The motor driver chip in our teaching car needs cooling in still air, between two decks.

Datum: the board's top face, at the middle of the chip's back. The chip stands upright. Its metal tab is flat, 20 mm wide and 1.6 mm thick, from 4 to 21.5 mm high, with a hole for an M3 screw at 18.5 mm. Behind it the board is free for 15 mm, and 31 mm wide between screw heads. The deck above is at 27.4 mm.

In normal driving the chip gives off about 1.7 W. With the car stalled it is 16 W, for a few seconds until a fuse acts. A 50 degree rise is acceptable in normal driving. We build 10,000 cars a year.

Still air asks for surface, with upright fins that let it rise. A finned aluminium extrusion, sawn to length, gives that without a mould.

The profile is 23 mm wide and 14 mm deep: a 4 mm base and six fins, 1.1 mm thick with 3.3 mm gaps. Cut 24 mm high, it covers the tab and leaves 3.4 mm under the deck. The exposed surface is about 36 cm2. At 10 W/m2K that makes 28 K/W, or 47 degrees at 1.7 W: within the limit, but close, so it should be measured. Black anodising helps it radiate.

A stall is a matter of mass. The piece weighs about 10 g and takes up 9 J/K, so 16 W warms it by less than 2 degrees a second.

The M3 thread goes straight into the base at 18.5 mm. With an even number of fins, the hole comes out in the middle gap, where the screw's tip is free.

CAD program (build123d, mm):

```python
"""Heat sink."""

from build123d import *

m3 = 3
sink_w = 23
sink_d = 14
sink_h = 24
sink_base = 4
sink_fins = 6
fin_t = 1.1
bridge_screw_z = 18.5


def sink_section():
    with BuildSketch() as section:
        with Locations((0, sink_base / 2)):
            Rectangle(sink_w, sink_base)
        with Locations((0, sink_d / 2)), GridLocations((sink_w - fin_t) / (sink_fins - 1), 0, sink_fins, 1):
            Rectangle(fin_t, sink_d)
    return section.sketch


with BuildPart() as sink:
    extrude(sink_section(), sink_h)
    with Locations(Plane.XZ), Locations((0, bridge_screw_z)):
        Hole(m3 / 2, sink_base)

result = sink.part
```
